- Drives the cross axle of a toy gearbox, 12 turns to one, and should keep that axle still when the motor is off.
- Datum: rear face of a 3.4 mm collar on the shaft; distances to the rear, in mm.
- Shaft: steel, 2.0, knurled up to 2.2 under this part, which is pressed on from behind.
- Wheel: acetal, 12 teeth, module 0.7, 25 degrees; axis at 4.05, centres 6.5 apart.
- Rear bearing: a brass flange 4.2 across, its face at 7.95 with the shaft at mid-float. The shaft floats 0.15 each way, and rearward thrust has to reach this flange.
- Room: a bore 6.5 across.
- Loads: 32 mN m and 35 N of thrust at the rating; 49 mN m and 53 N for moments. Up to 1,540 rpm, both ways, greased.
- Yearly need: 30,000.

Holding the axle asks for a flat thread. A single start with a lead of 2.2 mm on a 4.8 mm pitch diameter gives 8.3 degrees. With the friction of bearings and thrust faces added, less than half the work should get through, so a load should not drive it back.

A smaller diameter would steepen the thread and thin the core. The root is already 3.1 mm across a 1.94 mm bore, which leaves 0.6 mm of wall. The tips are 5.9 mm across, inside the 6.5 mm room.

The front end is a 5.0 mm flange that stops on the shaft's collar and fixes the thread's place. The rear end is a 3.4 mm collar that runs on the brass flange. At 7.8 mm overall the worm leaves the 0.15 mm of float.

Nylon is tough enough for a press fit over a knurl and pairs well with an acetal wheel. It is moulded in a cavity split through the axis.

CAD program (build123d, mm):

```python
"""Worm. Single start, right hand; a crest points along +x where it crosses the axle."""

from math import pi, radians, tan
from build123d import *

GAP = 0.1  # how far the groove's cutter reaches past the thread's tips
PRESS = 0.06  # on the diameter of a bore that grips, in nylon and acetal
END_FLOAT = 0.3  # of the worm and of the worm wheel
LEAD_IN = 0.3
SHAFT_D = 2.0
WORM_MODULE, WORM_PRESSURE_ANGLE, WORM_ADDENDUM, WORM_WHEEL_ADDENDUM, WORM_ROOT_GAP = 0.7, 25, 0.8, 1.0, 0.14
WORM_THINNING = 0.15
WORM_PITCH_D, WORM_LENGTH = 4.8, 7.8  # a lead angle of 8 degrees: with its thrust faces it holds the axle at rest
COLLAR_D, COLLAR_LENGTH = 3.4, 0.6  # the thrust faces: the shaft's collar in front, the worm's own behind
WORM_FLANGE_D = 5.0  # the worm's front end, which is pressed up to the shaft's collar
WORM_LEAD = pi * WORM_MODULE
WORM_TIP_R = WORM_PITCH_D / 2 + WORM_MODULE * WORM_ADDENDUM
FLANGE = 0.3
SPIGOT_X = 4.2
WORM_X = SPIGOT_X - FLANGE - END_FLOAT / 2 - WORM_LENGTH
LOW = (Align.CENTER, Align.CENTER, Align.MIN)


def bore(d, z0, z1):
    """A round bore along z with a lead-in at each end."""
    r, lead = d / 2, LEAD_IN
    with BuildPart() as hole:
        with BuildSketch(Plane.XZ):
            Polygon((0, z0), (r + lead, z0), (r, z0 + lead), (r, z1 - lead), (r + lead, z1), (0, z1), align=None)
        revolve(axis=Axis.Z)
    return hole.part


pitch_r, slope = WORM_PITCH_D / 2, tan(radians(WORM_PRESSURE_ANGLE))
root = pitch_r - WORM_WHEEL_ADDENDUM * WORM_MODULE - WORM_ROOT_GAP
half_gap = (WORM_LEAD / 2 + WORM_THINNING) / 2
start, end = COLLAR_LENGTH, WORM_LENGTH - COLLAR_LENGTH
with BuildPart() as worm:
    with BuildSketch(Plane.XZ):
        Polygon((0, start), (root - 0.05, start), (WORM_TIP_R, start + 0.7), (WORM_TIP_R, end - 0.7), (root - 0.05, end), (0, end), align=None)
    revolve(axis=Axis.Z)
    with BuildLine(mode=Mode.PRIVATE) as turn:
        Helix(WORM_LEAD, WORM_LEAD, pitch_r)
    with BuildSketch(Plane.XZ, mode=Mode.PRIVATE) as groove:
        Polygon(*((r, s * (half_gap + (r - pitch_r) * slope)) for r, s in ((root, -1), (WORM_TIP_R + GAP, -1), (WORM_TIP_R + GAP, 1), (root, 1))), align=None)
        fillet(groove.vertices().group_by(Axis.X)[0], 0.3)
    cutter = sweep(Plane.XZ * groove.sketch_local, turn.line, is_frenet=True, mode=Mode.PRIVATE)
    turns = round(WORM_LENGTH / 2 / WORM_LEAD) + 1
    for k in range(-turns, turns):
        with Locations((0, 0, -WORM_X + (k - 0.5) * WORM_LEAD)):
            add(cutter, mode=Mode.SUBTRACT)
    for z, d in ((0, WORM_FLANGE_D), (end, COLLAR_D)):
        with Locations((0, 0, z)):
            Cylinder(d / 2, COLLAR_LENGTH, align=LOW)
    add(bore(SHAFT_D - PRESS, 0, WORM_LENGTH), mode=Mode.SUBTRACT)

result = worm.part
```
